Close the front of a soldering head, so that fingers and hanging cords stay away from its belts. Measure depth forwards from the head's back plate, and width from its middle. Two side plates have outer faces at ±63 mm and front edges 95 mm forward. Each has four M3 threads, 87 mm forward, at heights of 25, 125, 225 and 325 mm above the head's foot. The head is 350 mm high; top and bottom plates can follow whatever outline you choose. Inside, a turning disc reaches 117 mm forward, 19 mm left of the middle. Stay within 140 mm forward, because cords hang in front. Outside each side plate a spindle carries a solder spool of 78 mm diameter, its axis 60 mm forward and 330 mm above the foot, its near face 80 mm from the middle. The cover must lift off forwards for service. It moves with the head at 500 mm/s, so keep it light. We make 300 a year.

This is a tall shell that wraps the front and overlaps both side plates. I use 2 mm 5052-H32 aluminium: it folds without cracking, weighs a third of steel, and is anodised afterwards. A laser-cut blank and four 45° bends make the whole shape.

The cover is 130 mm wide outside, so its inside just fits the plates at ±63 mm. The front stands 125 mm forward. Its inner face is at 123 mm, which leaves 6 mm to the turning disc. The front corners are bevelled by 16 mm.

The sides run back to 79 mm and so overlap the plates by 16 mm, with the screws in the middle of the overlap. Four M3 screws a side, 100 mm apart, keep the long edges from rattling. The top screw on each side lies behind the solder spool, which leaves only 15 mm beside the cover, so the spools come off first. All eight screws then come out from the sides, and the cover draws off forwards. Its edges are brushed, since hands hold them during service.

The part in OpenSCAD (millimetres):

```openscad
// Z cover.

$fn = 96;

CLEARANCE_M3 = 3.4;
HEAD_W = 130;
HEAD_H = 350;
HEAD_D = 125;
HEAD_BEVEL = 16;
HEAD_SKIN = 2;
HEAD_LEG = 46;
SIDE_PLATE_D = 95;

eps = 0.01;

half = HEAD_W / 2;
leg = HEAD_LEG - HEAD_D;
over = 4 * HEAD_SKIN;  // the outline runs on past the open edge, where it is trimmed

function row(count, pitch, middle = 0) =
    [for (i = [0 : count - 1]) middle + (i - (count - 1) / 2) * pitch];

// The outline of the skin, moved inwards by inset, with concentric bends.
module skin_outline(inset = 0) {
    offset(r = 2 * HEAD_SKIN - inset)
        offset(delta = -2 * HEAD_SKIN)
            polygon([
                [-half, leg + over],
                [-half, HEAD_BEVEL - HEAD_D],
                [HEAD_BEVEL - half, -HEAD_D],
                [half - HEAD_BEVEL, -HEAD_D],
                [half, HEAD_BEVEL - HEAD_D],
                [half, leg + over]
            ]);
}

// The section of the sheet, bent to an inside radius of its thickness.
module folded() {
    difference() {
        skin_outline();
        skin_outline(HEAD_SKIN);
        translate([-half - 1, leg])
            square([HEAD_W + 2, over + 1]);
    }
}

module skin_screws() {
    for (z = row(4, 100, HEAD_H / 2))
        translate([0, 8 - SIDE_PLATE_D, z])
            rotate([0, 90, 0])
                cylinder(d = CLEARANCE_M3, h = HEAD_W + 2 * eps, center = true);
}

module cover() {
    difference() {
        linear_extrude(height = HEAD_H)
            folded();
        skin_screws();
    }
}

cover();
```
